- Keeps dust and splashes (IP54) out of a robot joint, between a cast housing and its plastic lid.
- The housing's rim is a flat face on a round barrel, 116 mm outside and 108 mm inside, cut at 21.5° to square.
- The lid's pressing face stands 2 mm above the rim. Seen along the barrel's axis, it covers radius 55.7 to 57.7 mm, where the lid's lip begins.
- Four M3 screws in a thin plastic lid close it, at 0.4 Nm, so it must give way easily.
- The lid is opened now and then for service.
- On two of the arm's three large joints the barrel lies level, so the rim stands within 21.5° of upright.
- 12,000 a year.

A thin lid with four small screws can't press solid rubber evenly, so the seal is soft foam, with closed cells: open ones, pressed by only a third, would let water through. It is 3 mm thick and is pressed to 2 mm, by a third, which leaves some travel for a warped lid.

The rim is an ellipse because the barrel is cut at a slant. The ring follows it: 123.0 × 114.4 mm outside and 116.5 × 108.4 mm inside. It is flat and of one thickness, so it is die-cut from sheet.

Seen along the barrel it is 3 mm wide. That keeps it 0.2 mm off the bore and 0.5 mm inside the lid's lip. The lid presses the outer 1.5 mm of it; the rest gives the soft ring body, so that it can be handled.

Where the barrel lies level, a loose ring would drop off the steep rim before the lid is on. So the sheet has a self-adhesive back, and the ring is stuck to the rim, which is first wiped free of oil and grease. It stays there when the lid is opened for service.

The part in FreeCAD (millimetres):

```python
"""Large lid seal, drawn flat and unpressed. Its self-adhesive underside, z = 0, is stuck to the rim; z is square to the rim, not along the barrel."""

import math
import FreeCAD as App
import Part
from FreeCAD import Vector

SEAL_T = 3
SEAL_W = 3
SEAL_INSET = 0.8


class Joint:
    """One size of joint. z runs from the output to the lid, the side branch along +x, and the two axes cross at the origin."""

    def __init__(self, r, slant):
        self.r = r
        self.slant = slant


LARGE = Joint(r=58, slant=21.5)


def make_lid_seal(j):
    stretch, r = 1 / math.cos(math.radians(j.slant)), j.r - SEAL_INSET

    def oval(r):
        edge = Part.Ellipse(Vector(0, 0, 0), r * stretch, r).toShape()
        return Part.Face(Part.Wire([edge])).extrude(Vector(0, 0, SEAL_T))

    return oval(r).cut(oval(r - SEAL_W))


result = make_lid_seal(LARGE)
Part.show(result)
```
